- Houses an adjustable relief valve that limits a hydraulic pump's pressure.
- Datum: manifold face, z = 0, positive outward.
- Manifold cavity: O-ring cone 20.6 across, thread 3/4-16 UNF 14 deep, nose bore 12.7 from z = −21 to −31. Pressure comes to the nose; return oil leaves through a ring-shaped room ending at z = −18.
- Nose seal: O-ring 9.5 x 1.78, back-up ring 1.2.
- Poppet: 60° cone closing a 3 mm seat at z = −21; guide 6.95 across, z = −15 to −7; collar 11.
- Spring: 11 across, z = −5 to 23.
- Adjuster: thread M14 x 1 from z = 45.5, moving 1.5 in and 7 out. Its O-ring, in an 11.94 shank, travels between z = 23.5 and 34.5. A locknut bears on the body.
- Stop pin: 3 x 20, crosswise at z = 38.5, 4.5 off axis.
- Set to 20 MPa at the nose; up to 23 MPa with the adjuster fully in. Make 2,000 a year.

Seat, poppet guide and adjuster seal must share one axis, or the cone closes on one side only. The body is one piece of 42CrMo4, turned from 22 mm hexagon bar, and its bores are honed in line. Nitriding hardens the seat's edge and the guide.

The guide bore is 7, which leaves the poppet 0.05 of play. The spring bore is 12 and continues to z = 35, so the adjuster's O-ring stays in it at every setting. Above it a short cone leads the O-ring in past the thread.

The body stands 60 mm above the manifold. At the 20 MPa setting 14.5 mm of adjuster thread is engaged, and 7.5 mm is left when it is fully out.

A 3 mm hole runs straight through, 4.5 off axis, for the stop pin. Two 3.5 mm side holes pass the return oil. The nose groove, 9.8 across, squeezes its O-ring by 19% and takes the back-up ring on the return side.

The model, in OpenSCAD:

```openscad
// Relief valve body.

$fn = 96;
eps = 0.01;

M14F_D = 14;
M14F_PITCH = 1;
M14F_CORE = 13;
UNF_D = 19.05;  // 3/4-16
NOSE_D = 12.64;
NOSE_END = -28;
// for an O-ring and, on its low side, a back-up ring
NOSE_GROOVE_D = 9.8;
NOSE_GROOVE_Z = -26.5;
GROOVE_W = 2.5;
BACKUP_T = 1.2;
NOSE_GROOVE_TOP = NOSE_GROOVE_Z + GROOVE_W + BACKUP_T;
NECK_D = 16.8;
NECK_L = 3;
THREAD_END = -11.5;
VALVE_HEX = 22;
SEAT_Z = -21;
SIDE_PORT_D = 3.5;
SIDE_PORT_Z = -17.5;
RELIEF_H = 60;
RELIEF_SEAT = 3;
RELIEF_TAP = [19, 23.5];  // depths of the thread and of its core
GUIDE_BORE = 7;
GUIDE_DRILL = 6.9;
SPRING_BORE = 12;
SPRING_DRILL = 11.9;
SPRING_FLOOR = -8.5;
SEAL_LEAD = 1.5;
POPPET_SPRING_Z = -5;
RELIEF_SPRING_L = 28;
TURNS_OUT = 7;
// crosses the adjuster's waist, and ends its travel both ways
STOP_PIN_D = 3;
STOP_X = 4.5;
ADJUSTER_Z = POPPET_SPRING_Z + RELIEF_SPRING_L;
WAIST_START = ADJUSTER_Z + 7;
STOP_Z = WAIST_START + TURNS_OUT * M14F_PITCH + STOP_PIN_D / 2;

// A cross hole along y.
module cross_hole(d, x, z) {
    translate([x, 0, z])
        rotate([90, 0, 0])
            cylinder(d = d, h = 2 * VALVE_HEX, center = true);
}

// The solid that a closed list of [diameter, z] gives about the z axis.
module turned(profile) {
    rotate_extrude()
        polygon([for (p = profile) [p[0] / 2, p[1]]]);
}

module hexagon(flats, height) {
    cylinder(d = flats / cos(30), h = height, $fn = 6);
}

module cartridge(height) {
    intersection() {
        hexagon(VALVE_HEX, height);
        turned([
            [0, -eps], [2 * VALVE_HEX, -eps],
            [VALVE_HEX + 4, height - 2.5],
            [VALVE_HEX - 1, height], [0, height]
        ]);
    }
    // From the nose to the neck under the hexagon
    turned([
        [0, NOSE_END],
        [NOSE_D - 1, NOSE_END],
        [NOSE_D, NOSE_END + 0.5],
        [NOSE_D, NOSE_GROOVE_Z],
        [NOSE_GROOVE_D, NOSE_GROOVE_Z],
        [NOSE_GROOVE_D, NOSE_GROOVE_TOP],
        [NOSE_D, NOSE_GROOVE_TOP],
        [NOSE_D, THREAD_END],
        [UNF_D - 2, THREAD_END],
        [UNF_D, THREAD_END + 1],
        [UNF_D, -NECK_L],
        [NECK_D, -NECK_L],
        [NECK_D, eps],
        [0, eps]
    ]);
}

// Seat, guide bore, spring bore, seal lead and tapped hole, from the nose up
module bores() {
    turned([
        [0, NOSE_END - eps],
        [RELIEF_SEAT, NOSE_END - eps],
        [RELIEF_SEAT, SEAT_Z],
        [GUIDE_DRILL, SEAT_Z],
        [GUIDE_DRILL, SEAT_Z + 1],
        [GUIDE_BORE, SEAT_Z + 1],
        [GUIDE_BORE, SPRING_FLOOR],
        [SPRING_DRILL, SPRING_FLOOR],
        [SPRING_DRILL, SPRING_FLOOR + 1],
        [SPRING_BORE, SPRING_FLOOR + 1],
        [SPRING_BORE, RELIEF_H - RELIEF_TAP[1] - SEAL_LEAD],
        [M14F_CORE, RELIEF_H - RELIEF_TAP[1]],
        [M14F_CORE, RELIEF_H - RELIEF_TAP[0]],
        [M14F_D, RELIEF_H - RELIEF_TAP[0]],
        [M14F_D, RELIEF_H + eps],
        [0, RELIEF_H + eps]
    ]);
}

difference() {
    cartridge(RELIEF_H);
    bores();
    cross_hole(SIDE_PORT_D, 0, SIDE_PORT_Z);
    cross_hole(STOP_PIN_D, STOP_X, STOP_Z);
}
```
